Clamp that carries an upright tool rod on the end of a motorised arm.

- Datum: the centre of an M4 thread in the arm's outer end face. The end is 10.5 mm wide there and spreads at 30° a side to 14 mm, 3 mm behind the face. These flanks run vertically.
- Tool rod: 7.88 mm, vertical, its axis 16 mm toward the front and 4 mm behind the face. It must slide for height, lock, and stand square without play.
- A 3 mm set screw in the arm's front side, 8 mm below the datum, must stay reachable.
- At the inner end of its travel the arm's end, 10 mm thick, meets the block that the arm slides in. That block's underside is 7 mm above the datum, and below it an upright 6 mm guide rod stands in line with the tool rod, its near side 16 mm behind the face.
- The tool is a pump 28 mm across, its axis 20 mm beyond the face and 16 mm toward the front.
- Load: 5 N sideways at a needle tip 128 mm below, so 0.64 N·m, and 0.3 kg of payload.
- The clamp comes off the arm by hand, with 0.25 N·m on an M4 thumb screw.
- 200 a year.

The arm's flanks are the only thing that can square the rod, so the clamp has a matching 30° vee, and the thumb screw pulls it onto them. The vee's floor stays 0.8 off the end face, so only the flanks touch. 0.25 N·m gives roughly 300 N of pull, which I estimate holds 3 N·m about the arm's axis and 300 x 6 = 1.8 N·m across it, against the 0.64 needed.

It is milled from 6061 flat bar. Vee and rod bore come from one set-up, which makes them parallel. The clamp is 12 mm high, 6 each way from the datum, and leaves the set screw at 8 below just free. The tool rod stands 5 mm in front of that screw, though, and an ordinary 1.5 mm key doesn't go in between: to turn it, take the clamp off the arm first, rod and all. At the inner end of travel the clamp passes under the arm's block with 1 mm of air and stops 0.5 short of the upright guide rod.

The rod's bore is 7.9 mm. A 1 mm slit, sawn last, opens it on the side away from the end face, and a sunk M3 screw 7 mm further in than the rod's axis closes it. That screw has thread on the far side of the slit only, so it pulls the halves together. The plate under the thumb screw is 3.7 mm thick.

The part in CadQuery (millimetres):

```python
"""Tool clamp. Origin where its screw enters the arm's end. The screw draws its vee onto that block's, which squares the rod without play; 0.25 N m on the screw hold 3 N m about the arm's axis and 1.8 across it."""

from math import radians, tan
import cadquery as cq

CLEAR = {1.6: 1.8, 2: 2.2, 2.5: 2.7, 3: 3.4, 4: 4.5, 5: 5.5, 6: 6.6}  # ISO 273
COUNTERBORE = {3: 6, 4: 8, 5: 9.5, 6: 11}
LEAD_IN = 0.3
BRIDGE_W = 14
BLOCK_LIMB = 16
TOOL_ROD_D = 7.9
CLAMP_H = 12
CLAMP_T = 4.5
CLAMP_TAIL = 12
COLLAR_L = 15.5
COLLAR_FRONT = 23
TOOL_INSET = 4
SLIT_W = 1
PINCH_OFFSET = 7
PINCH_SINK = 3
SADDLE_ANGLE, SADDLE_DEPTH, SADDLE_GAP, SADDLE_PLAY, SADDLE_R = 30, 3, 0.8, 0.3, 1.5  # the vee between tool clamp and arm end


def saddle(depth):
    """The half width of the arm end's vee, that far behind its outer face."""
    return BRIDGE_W / 2 - (SADDLE_DEPTH - depth) * tan(radians(SADDLE_ANGLE))


back, rod_y, pinch_x = -BRIDGE_W / 2 - SADDLE_PLAY, -BLOCK_LIMB, -TOOL_INSET - PINCH_OFFSET
lip, floor = -SADDLE_DEPTH - SADDLE_PLAY / tan(radians(SADDLE_ANGLE)), saddle(-SADDLE_GAP)

outline = [
    (lip, CLAMP_TAIL), (lip, -back), (SADDLE_GAP, floor), (SADDLE_GAP, -floor), (lip, back),
    (-COLLAR_L, back), (-COLLAR_L, -COLLAR_FRONT), (CLAMP_T, -COLLAR_FRONT), (CLAMP_T, CLAMP_TAIL),
]
clamp = cq.Workplane("XY", origin=(0, 0, -CLAMP_H / 2)).polyline(outline).close().extrude(CLAMP_H)
clamp = clamp.edges("|Z").edges(">>X[-2]").fillet(SADDLE_R)
clamp = clamp.edges("|Z").edges("<Y").edges(">X").fillet(8)

# tool rod
clamp = (
    clamp.copyWorkplane(cq.Workplane("XY", origin=(0, 0, CLAMP_H / 2)))
    .pushPoints([(-TOOL_INSET, rod_y)])
    .cskHole(TOOL_ROD_D, TOOL_ROD_D + 2 * LEAD_IN, 90)
)

# slit
slit = (
    cq.Workplane("XY")
    .box(COLLAR_L - TOOL_INSET, SLIT_W, 2 * CLAMP_H)
    .translate((-(COLLAR_L + TOOL_INSET) / 2, rod_y, 0))
)
clamp = clamp.cut(slit)

# pinch screw: head and clearance in front of the slit, thread behind it
clamp = (
    clamp.copyWorkplane(cq.Workplane("XZ", origin=(0, -COLLAR_FRONT, 0)))
    .pushPoints([(pinch_x, 0)])
    .cboreHole(CLEAR[3], COUNTERBORE[3], PINCH_SINK, depth=COLLAR_FRONT + rod_y)
)
clamp = (
    clamp.copyWorkplane(cq.Workplane("XZ", origin=(0, -COLLAR_FRONT, 0)))
    .pushPoints([(pinch_x, 0)])
    .hole(3, depth=COLLAR_FRONT + back)
)

# screw into the arm's end
clamp = (
    clamp.copyWorkplane(cq.Workplane("YZ", origin=(CLAMP_T, 0, 0)))
    .pushPoints([(0, 0)])
    .hole(CLEAR[4], depth=CLAMP_T)
)

result = clamp
```
